At the back of the robot, a window in the plastic cover gives access to four controls. We need the panel that holds them, set back inside the cover.

Datum: the middle of the window, on the panel's front face; x sideways, y down, in mm. The window is 220 × 70 and the cover's inner face is about 23 in front of the datum. Nothing inside the robot may show through the gap at the window's sides and bottom.

Controls: emergency stop at 0, hole 22.3; power button at x = −48 and charging socket at x = −82, holes 16.2; snap-in breaker at x = 75, cut-out 28.5 × 22. All at y = 0.

Three M4 threads in the frame's lugs, each 24 wide, lie behind the panel at x = −90, 0 and 90, y = −39. The frame's top is at y = −70. A hand may hit the stop with 100 N. Colour: the stop needs a yellow ground. 600 a year.

The panel hangs from three screws along its top and must screen the window on three sides. One laser-cut blank of 2 mm S235, folded three times and coated yellow, does both, with tape at the two lower corners and foam along the cover.

Flanges at the left, right and bottom reach 20 mm forward and end about 3 mm short of the cover, so the two never rub. The side flanges are 226 mm apart inside, 3 mm clear of the window's edge on each side. The two lower corners are relieved, so the folds do not tear into each other. This leaves the flanges 3 mm short of each other both ways, and seen aslant, the inside would show through the slit. So each corner gets a piece of yellow cloth tape, 25 × 35 mm, stuck round it from outside and turned onto the panel's back. From flange to flange it spans 7 mm, which leaves 9 mm to stick to each. The 3 mm gap along the cover would show the inside too, to anyone who looks in at more than 45°, as the flanges stand only 3 mm outside the window's edge. A strip of black foam, 15 mm wide and 3 mm thick, is therefore stuck round the outside of all three, over the tape. It stands 5 mm past their front edges, and the cover presses it back by about 2 mm. Tape and foam go on after the coating; the model below is the steel alone. The top runs up flat to y = −68, past the screws and behind the cover, and needs no flange.

A 100 N blow on the stop bends the sheet where the three lugs hold it. Less the screw holes, they hold 3 × 19.5 mm of its width, a modulus of 39 mm³: 100 × 39 mm over that gives 100 MPa. If the middle lug, straight above the stop, took half of the blow, the sheet there would see 150 MPa, still below the steel's yield of 235 MPa. The holes follow the controls: 22.3 mm, two of 16.2 mm and a 28.5 × 22 mm rectangle. The three screw holes are 4.5 mm.

The model, in FreeCAD:

```python
"""Switch panel. Hangs from the rear rail; its three flanges line the shell's window. Its face lies on z = 0, y points down."""

import FreeCAD as App
import Part
from FreeCAD import Vector

DECK_Z = 315
SIDES = (-1, 1)
SHEET = 2
CLEAR = {3: 3.4, 4: 4.5, 6: 6.6}  # ISO 273 medium


def both(*points):
    """Each point, and its twin on the other side of the robot."""
    return [(side * x, *rest) for x, *rest in points for side in SIDES]


LEDGE_SCREWS = both((206, -270), (206, 15), (206, 270))
MAT_T = 3
FRAME_TOP = DECK_Z - MAT_T - SHEET
TUBE = 20
RAIL_X = 185
TAB_HOLE = LEDGE_SCREWS[1][0] - RAIL_X - TUBE / 2
PANEL_WINDOW = (220, 70)
PANEL_Z = 240
PANEL_DEPTH = 22
PANEL_SCREWS = [(x, PANEL_Z - FRAME_TOP + TUBE + TAB_HOLE) for x in (-90, 0, 90)]
STOP_HOLE, ROUND_HOLE, BREAKER_CUT = 22.3, 16.2, (28.5, 22)  # IEC 60947-5-1 22 mm; GX16 and 16 mm button; rocker
BREAKER_X, BUTTON_X, SOCKET_X = 75, -48, -82


def folded(line, t, r, normal):
    """The section of a sheet t thick whose middle follows line, with square bends of inside radius r."""
    points = [Vector(*p) for p in line]
    ways = [(b - a).normalize() for a, b in zip(points, points[1:])]
    lefts = [normal.cross(w) * (t / 2) for w in ways]
    shifts = [lefts[0], *(a + b for a, b in zip(lefts, lefts[1:])), lefts[-1]]
    rims = []
    for sign in (-1, 1):
        corners = [p + s * sign for p, s in zip(points, shifts)]
        start, rim = corners[0], []
        for corner, before, after in zip(corners[1:], ways, ways[1:]):
            inside = sign * before.cross(after).dot(normal) > 0
            radius = r if inside else r + t
            bend_start = corner - before * radius
            bend_end = corner + after * radius
            centre = bend_start + after * radius
            middle = centre + (before - after).normalize() * radius
            rim.append(Part.LineSegment(start, bend_start).toShape())
            rim.append(Part.Arc(bend_start, middle, bend_end).toShape())
            start = bend_end
        rim.append(Part.LineSegment(start, corners[-1]).toShape())
        rims.append(rim)
    first, last = [Part.LineSegment(p - s, p + s).toShape() for p, s in ((points[0], shifts[0]), (points[-1], shifts[-1]))]
    return Part.Face(Part.Wire([*rims[0], last, *rims[1][::-1], first]))


def hole(x, y, diameter):
    return Part.makeCylinder(diameter / 2, SHEET, Vector(x, y, -SHEET))


side, low, top = PANEL_WINDOW[0] / 2 + 4, PANEL_WINDOW[1] / 2 + 4, PANEL_Z - FRAME_TOP + 2
out, relief = PANEL_DEPTH - SHEET, 4  # yellow tape closes the relieved corners, and foam the gap to the cover; neither is drawn

y = relief - low
section = folded([(-side, y, out), (-side, y, -SHEET / 2), (side, y, -SHEET / 2), (side, y, out)], SHEET, SHEET, Vector(0, -1, 0))
panel = section.extrude(Vector(0, 2 * (low - relief), 0))

x = relief - side
section = folded([(x, top, -SHEET / 2), (x, low, -SHEET / 2), (x, low, out)], SHEET, SHEET, Vector(1, 0, 0))
panel = panel.fuse(section.extrude(Vector(2 * (side - relief), 0, 0))).removeSplitter()

cuts = [hole(0, 0, STOP_HOLE)]
cuts += [hole(x, 0, ROUND_HOLE) for x in (BUTTON_X, SOCKET_X)]
cuts.append(Part.makeBox(*BREAKER_CUT, SHEET, Vector(BREAKER_X - BREAKER_CUT[0] / 2, -BREAKER_CUT[1] / 2, -SHEET)))
cuts += [hole(x, y, CLEAR[4]) for x, y in PANEL_SCREWS]
panel = panel.cut(cuts)

result = panel
Part.show(result)
```
